This vertical shaft carries the belt pulley of a linear module, so that the motor above sees no belt pull. Heights are from the belt's middle, positive upward.

- Two 698 bearings (8 x 19 x 6): the lower from −17 to −11, the upper from +10 to +16. Their inner rings turn with the shaft.
- Pulley: bore 10, from −9.4 to +9.4, with a 3 mm keyway for a 3 x 3 x 16 key. Its height must be right without adjustment, because it has to be level with an idler. It goes on from above.
- Coupling hub: bore 8, clamped, from +19 to +28. Stay below +28.5, where its elastic insert begins.

The belt pulls with 300 N at height 0, and the motor gives up to 1.9 N m at standstill, half of that at 600 rpm. Dry, indoors. We need 1,000 a year.

The belt pull always comes from one side while the shaft turns, so the inner rings must be tight: both journals are 8.009 mm, an m5 fit. The pulley's seat is 10.02 mm for a press fit, and the coupling's end 7.99 mm, so the hub slides on before it is clamped.

A collar of 14 mm diameter has its upper face at −9.4. The pulley is pressed down against it, and that sets its height. Above the collar each seat is smaller than the one below it, so pulley and upper bearing pass over the end. An 11 mm shoulder stops the lower bearing.

Bending is greatest at the pulley: 300 × 14 × 13/27 = 2,020 N mm. On the section weakened by the keyway that is about 25 MPa, which is low for C45.

The shaft is turned, keywayed, then ground between centres in one holding, so all seats share an axis. Reliefs 1 mm wide and 0.2 mm deep let the wheel run out at the shoulders. Blackening limits rust without changing the fits noticeably.

CAD program (FreeCAD, mm):

```python
"""Drive shaft. Its collar sets the pulley level with the idler."""

import math
import FreeCAD as App
import Part
from FreeCAD import Vector

HEIGHT = 52
BELT_Z = 39
PULLEY_FACE = 16
FLANGE_T = 1
BEAD_T = 0.4
PULLEY_END = PULLEY_FACE / 2 + FLANGE_T + BEAD_T
DRIVE_BEARING = (8, 19, 6)  # 698
PULLEY_BORE = 10
SEAT_T = 43
SPIGOT_H = 3
MOTOR_Z = HEIGHT + SEAT_T
SHAFT_L = 21
DECK_Z = 28
BEARING_ZS = (DECK_Z - DRIVE_BEARING[2], HEIGHT - SPIGOT_H)
JOURNAL_D, PULLEY_SEAT_D, SHAFT_END_D = 8.009, 10.02, 7.99  # m5 in the bearings, p6 in the pulley, g6 in the coupling
SHOULDER_D, COLLAR_D, COLLAR_T, RELIEF_W, RELIEF_DEEP, SHAFT_CHAMFER, CENTRE_D = 11, 14, 1, 1, 0.2, 0.3, 3
KEY_W = 3
KEY_L = 16
KEY_SUNK = 1.8
COUPLING_L = 25
HUB_L = 9
SPIDER_PLAY = 0.5
COUPLING_Z = MOTOR_Z - SHAFT_L + HUB_L - COUPLING_L  # the motor's shaft ends flush with the inner face of its hub
DRIVE_SHAFT_TOP = COUPLING_Z + HUB_L - SPIDER_PLAY


def drive_shaft_heights():
    """From the belt's middle: lower end, shoulder for the lower bearing, the pulley's stop, shoulder for the upper bearing, upper end."""
    return BEARING_ZS[0] - BELT_Z, DECK_Z - BELT_Z, -PULLEY_END, BEARING_ZS[1] - BELT_Z, DRIVE_SHAFT_TOP - BELT_Z


tip, lower, stop, upper, top = drive_shaft_heights()
journal, seat, end, c = JOURNAL_D / 2, PULLEY_SEAT_D / 2, SHAFT_END_D / 2, SHAFT_CHAMFER
centre, centre_deep = CENTRE_D / 2, CENTRE_D / 2 / math.tan(math.radians(30))

profile = [
    (0, tip + centre_deep), (centre, tip), (journal - c, tip), (journal, tip + c),
    (journal, lower - RELIEF_W), (journal - RELIEF_DEEP, lower - RELIEF_W), (journal - RELIEF_DEEP, lower),  # reliefs for the grinding wheel
    (SHOULDER_D / 2, lower), (SHOULDER_D / 2, stop - COLLAR_T), (COLLAR_D / 2, stop - COLLAR_T), (COLLAR_D / 2, stop),
    (seat - RELIEF_DEEP, stop), (seat - RELIEF_DEEP, stop + RELIEF_W), (seat, stop + RELIEF_W),
    (seat, upper - c), (seat - c, upper),
    (journal - RELIEF_DEEP, upper), (journal - RELIEF_DEEP, upper + RELIEF_W), (journal, upper + RELIEF_W),
    (journal, upper + DRIVE_BEARING[2]), (end, upper + DRIVE_BEARING[2]),
    (end, top - c), (end - c, top), (centre, top), (0, top - centre_deep),
]
points = [Vector(x, 0, z) for x, z in profile]
shaft = Part.Face(Part.makePolygon(points + points[:1])).revolve(Vector(0, 0, 0), Vector(0, 0, 1), 360)

key_x = PULLEY_BORE / 2 - KEY_SUNK
y, z = KEY_W / 2, (KEY_L - KEY_W) / 2
keyway = Part.Wire([
    Part.LineSegment(Vector(key_x, y, -z), Vector(key_x, y, z)).toShape(),
    Part.Arc(Vector(key_x, y, z), Vector(key_x, 0, KEY_L / 2), Vector(key_x, -y, z)).toShape(),
    Part.LineSegment(Vector(key_x, -y, z), Vector(key_x, -y, -z)).toShape(),
    Part.Arc(Vector(key_x, -y, -z), Vector(key_x, 0, -KEY_L / 2), Vector(key_x, y, -z)).toShape(),
])
shaft = shaft.cut(Part.Face(keyway).extrude(Vector(KEY_W, 0, 0)))

result = shaft
Part.show(result)
```
